- Upper half of a small drone's hull. It keeps dust and sun off the electronics, and satellite signals must pass it.
- Datum: hull centre; x across, y aft, z up from the side seam.
- Lower shell: half width 71 mm, 63 at the waist; half length 133. The seam dips 7 mm at nose and tail. A centring lip stands 3 mm high, 1.75 inside the outline.
- Four M2.5 screws come from below at (±35, -127.5) and (±48, 127.5), through bosses that end at z = -2.
- Four arm forks, 18 wide and 21 high, leave at z = 21 toward (±96, ±115), 40° from x. Under each, a tongue of the lower shell rises to z = 10.25; it is 20.2 wide at its top and widens downward, its sides leaning 3°.
- At the tail, a battery mouth 84.5 wide reaches z = 13.5, and a 12 wide catch z = 18.5.
- Units inside reach z = 50 and need air from nose to tail.
- Sun, 45 °C; tan, and scratches mustn't show. 200 a year.

Sun, signals and scratches call for a plastic coloured right through, so I choose ASA. At 200 a year a simple two-part mould is worth its price, since it also saves painting.

The wall is 1.5 mm thick with 1° of draft. The openings for forks, battery and catch are notches open to the rim. Their sides lean 3°, so the mould's halves shut along them and no slides are needed. Creases have R3 outside and R1.5 inside, which keeps the wall even.

Four columns grow down from the roof to the screws. They are cored above the threaded inserts, which makes them thinner. Between core and outer face 3.6 mm still remains, over twice the wall, and can leave sink marks on nose and tail; a fine texture in the mould helps to hide them. A coarse one would scuff as the cover leaves the mould, since these faces have only 1° of draft. The rim stops 0.25 mm above the shell, and the shell's lip centres it.

Two scoops in the front of the roof hold a 14 x 3 mm inlet slot each. Six 10 x 3 mm slots let the air out at the tail.

The model, in build123d:

```python
"""Top cover. Heights count from the ground, so the side seam is at z = 171."""

import functools
import math
from build123d import *

WALL, DRAFT = 1.5, 1
LEAN = math.tan(math.radians(DRAFT))
SHUT_OFF = 3  # the mould's halves shut along the sides of the cover's notches, which lean by this angle
SHUT_LEAN = math.tan(math.radians(SHUT_OFF))
FLOOR_Z, SEAM_Z, ROOF_Z = 160, 171, 228
HULL_X, HULL_Y, WAIST_X = 71, 133, 63  # half sizes
NOSE_X, CORNER_Y = 56, 119  # where the corner facets end
WAIST_Y, HAUNCH_Y = 60, 80
CHIN_Z, BAND = 164, 6  # the seam dips to CHIN_Z at nose and tail; under it the wall leans in by BAND
RIDGE_X, EAVE_X, EAVE_Z, SHOULDER_Z = 26, 60, 213, 203
BROW_Z, BROW_Y, FOREHEAD_Z, CROWN_Y = 192, 125, 214, 105
CREASE_R, INSIDE_R = 3, WALL / 2
SEAM_GAP = 0.25
INLET_X, INLET_Y, INLET_Z, INLET_W, INLET_L = 28, 119, 213, 22, 11
OUTLET_XS, OUTLET_Y = (-36, -28, -20, 20, 28, 36), 118  # air leaves at the tail
COVER_SCREWS = [(-35, -127.5), (35, -127.5), (-48, 127.5), (48, 127.5)]
COVER_BOSS_Z = 169
BOSS_D = 7
INSERT_D = 3.5
INSERT_HOLE = 5
PIVOT_X, PIVOT_Y, PIVOT_Z = 96, 115, 192
SWEEP = 40
FORK_W = 18
FORK_H = 21
FORK_STEP = -44
SLIDE = 0.25
MOUTH_X = 42.25
MOUTH_TOP = 184.5
CATCH_W = 12
CATCH_TOP = 189.5


def rounded(points):
    """A face through (x, y) or (x, y, corner radius)."""
    face = Face(Wire.make_polygon([p[:2] for p in points]))
    for x, y, *radius in points:
        if radius:
            face = face.fillet_2d(radius[0], [face.vertices().sort_by_distance((x, y, 0))[0]])
    return face


def both_sides(half):
    """An outline that is symmetric in x, from its right half."""
    return half + [(-x, *rest) for x, *rest in reversed(half) if x]


def prism(sketch, plane, start, end, mode=Mode.ADD):
    """Extrudes a face in the plane from start to end along its normal, in the part being built."""
    with BuildSketch(plane.offset(start)) as profile:
        add(sketch)
    extrude(profile.sketch, amount=end - start, mode=mode)


def rods(places, d, start, end, plane=Plane.XY, mode=Mode.ADD):
    """Cylinders square to the plane at the places, in the part being built."""
    with BuildSketch(plane.offset(start)) as profile:
        with Locations(*places):
            Circle(d / 2)
    extrude(profile.sketch, amount=end - start, mode=mode)


def drafted(sketch, start, end, draft=DRAFT, mode=Mode.ADD):
    """Extrudes a face from the height start to end, narrowing by the draft, in the part being built."""
    with BuildSketch(Plane.XY.offset(start)) as profile:
        add(sketch)
    extrude(profile.sketch, amount=abs(end - start), dir=(0, 0, end - start), taper=draft, mode=mode)


def oblong(x, y, r=0):
    return rounded([(a, b, r) if r else (a, b) for a, b in ((x[0], y[0]), (x[1], y[0]), (x[1], y[1]), (x[0], y[1]))])


def discs(places, d):
    return [Face(Wire.make_circle(d / 2, Plane((x, y, 0)))) for x, y in places]


def span(size, middle=0):
    return middle - size / 2, middle + size / 2


CUT, KEEP = Mode.SUBTRACT, Mode.INTERSECT
FAR = 200
QUARTERS = [(1, -1), (1, 1), (-1, 1), (-1, -1)]
HEADINGS = [math.degrees(math.atan2(j * math.tan(math.radians(SWEEP)), i)) for i, j in QUARTERS]
ARMS = [Pos(i * PIVOT_X, j * PIVOT_Y, PIVOT_Z) * Rot(0, 0, heading) for (i, j), heading in zip(QUARTERS, HEADINGS)]


def facets(triples, inside, inset):
    """The convex solid round the point inside, bounded by planes through triples of points, each moved in by inset."""
    with BuildPart() as part:
        with Locations((0, 0, SEAM_Z)):
            Box(2 * FAR, 2 * FAR, FAR)
        for a, b, c in ([Vector(p) for p in triple] for triple in triples):
            out = (b - a).cross(c - a).normalized()
            out = out if out.dot(a - Vector(inside)) > 0 else -out
            split(bisect_by=Plane(a - out * inset, z_dir=out), keep=Keep.BOTTOM)
    return part.part


@functools.cache
def hull(inset=0, banded=True):
    """The faceted body, or the room that lies inset inside it; without the band, its upright faces run on to the floor and its creases follow the outer ones."""
    lengthwise = lambda p, q: ((p[0], 0, p[1]), (p[0], 1, p[1]), (q[0], 0, q[1]))
    crosswise = lambda p, q: ((0, *p), (1, *p), (0, *q))
    flip = lambda triples, signs: [[(i * x, j * y, z) for x, y, z in triple] for triple in triples for i, j in signs]
    side = [(HULL_X - BAND, FLOOR_Z), (HULL_X, SEAM_Z), (HULL_X - LEAN * (SHOULDER_Z - SEAM_Z), SHOULDER_Z), (EAVE_X, EAVE_Z), (RIDGE_X, ROOF_Z)]
    end = [(HULL_Y - BAND, FLOOR_Z), (HULL_Y, CHIN_Z), (HULL_Y - LEAN * (BROW_Z - CHIN_Z), BROW_Z), (BROW_Y, FOREHEAD_Z), (CROWN_Y, ROOF_Z)]
    brow = (NOSE_X - LEAN * (BROW_Z - CHIN_Z) / 2, *end[2])
    corner = [((NOSE_X, HULL_Y, CHIN_Z), (HULL_X, CORNER_Y, SEAM_Z), (NOSE_X - 2, HULL_Y - BAND, FLOOR_Z)),
              ((NOSE_X, HULL_Y, CHIN_Z), (HULL_X, CORNER_Y, SEAM_Z), brow),
              (brow, (side[2][0], CORNER_Y, SHOULDER_Z), (NOSE_X - 8, BROW_Y, FOREHEAD_Z))]
    steps = [BAND, -LEAN * (SEAM_Z - FLOOR_Z)]  # of the waist, under and above the seam
    if not banded:
        side, end, corner, steps = side[1:], end[1:], corner[1:], steps[1:]
    bounds = [crosswise((0, z), (1, z)) for z in (FLOOR_Z, ROOF_Z)] + flip(map(lengthwise, side, side[1:]), [(1, 1), (-1, 1)])
    bounds += flip(map(crosswise, end, end[1:]), [(1, 1), (1, -1)]) + flip(corner, QUARTERS)
    with BuildPart() as part:
        add(facets(bounds, (0, 0, PIVOT_Z), inset))
        for i in (1, -1):
            for step in steps:
                low = (WAIST_X - step, WAIST_Y + step * math.tan(math.atan2(HULL_X - WAIST_X, HAUNCH_Y - WAIST_Y) / 2), FLOOR_Z)
                waist = flip([((WAIST_X, 0, SEAM_Z), (WAIST_X, WAIST_Y, SEAM_Z), low)], [(i, 1)])
                waist += flip([((HULL_X, HAUNCH_Y, SEAM_Z), (WAIST_X, WAIST_Y, SEAM_Z), low)], [(i, 1), (i, -1)])
                add(facets(waist, (i * 2 * HULL_X, 0, SEAM_Z), -inset), mode=CUT)
        if not (inset and banded):
            fillet(part.edges(), CREASE_R - inset)
    return part.part


def under_seam(rise):
    """All that lies under the seam, raised by rise."""
    slope = (SEAM_Z - CHIN_Z) / (HULL_Y - CORNER_Y)
    with BuildPart() as part:
        prism(rounded(both_sides([(HULL_Y + 2, 0), (HULL_Y + 2, CHIN_Z - 2 * slope + rise), (CORNER_Y, SEAM_Z + rise)])), Plane.YZ, -FAR, FAR)
    return part.part


def oval(x, y, half_x, half_y, top, depth, flare):
    """An elliptic plug that widens by the draft from its top down (flare 1), or narrows (-1)."""
    with BuildPart() as part:
        for z, grow in ((top, 0), (top - depth, flare * depth * LEAN)):
            with BuildSketch(Plane.XY.offset(z)):
                with Locations((x, y)):
                    Ellipse(half_x + grow, half_y + grow)
        loft()
    return part.part


def scoops(grow=0):
    return [oval(i * INLET_X, -INLET_Y, INLET_W / 2 + grow, INLET_L / 2 + grow, ROOF_Z, ROOF_Z - INLET_Z + grow, -1) for i in (1, -1)]


def gate_shape(half, top):
    """An opening that widens downward by the shut-off angle, seen square on."""
    return rounded(both_sides([(half + 60 * SHUT_LEAN, top - 60), (half, top)]))


def cover_notches():
    """For the forks, the battery bay and its catch."""
    with BuildPart() as part:
        for arm in ARMS:
            prism(gate_shape(FORK_W / 2 + SLIDE, FORK_H / 2 + SLIDE), Plane(arm * Location(Plane.YZ)), FORK_STEP - 4, FAR / 2)
        for half, top in ((MOUTH_X + SLIDE, MOUTH_TOP + SLIDE), (CATCH_W / 2 + 1, CATCH_TOP + 1)):
            prism(gate_shape(half, top), Plane.XZ, -FAR, -CORNER_Y)
    return part.part


with BuildPart() as part:
    add(hull())
    with BuildPart(mode=CUT) as room:
        add(hull(WALL, False))
        columns = [oblong(span(BOSS_D, x), span(2 * BOSS_D, y + math.copysign(BOSS_D / 2, y)), 3) for x, y in COVER_SCREWS]  # cored, for the inserts
        drafted(columns, COVER_BOSS_Z, ROOF_Z, -DRAFT, CUT)
        fillet(room.edges(Select.NEW), INSIDE_R)
        with BuildPart(mode=KEEP) as round_scoops:
            add(hull(WALL, False))
            add(scoops(WALL), mode=CUT)
            fillet(round_scoops.edges(Select.NEW), INSIDE_R)
    with BuildPart(mode=CUT):
        rods(COVER_SCREWS, INSERT_D, COVER_BOSS_Z, COVER_BOSS_Z + INSERT_HOLE)
        drafted(discs(COVER_SCREWS, INSERT_D), COVER_BOSS_Z + INSERT_HOLE, FOREHEAD_Z, 0.6 * DRAFT)
        add(hull(WALL), mode=KEEP)
    add([under_seam(SEAM_GAP), cover_notches(), *scoops()], mode=CUT)
    with BuildSketch(Plane.XY.offset(INLET_Z - 2 * WALL)):
        with Locations((-INLET_X, 1 - INLET_Y), (INLET_X, 1 - INLET_Y)):
            SlotOverall(INLET_W - 8, 3)
        with Locations(*[(x, OUTLET_Y) for x in OUTLET_XS]):
            SlotOverall(10, 3, rotation=90)
    extrude(amount=20, mode=CUT)

result = part.part
```
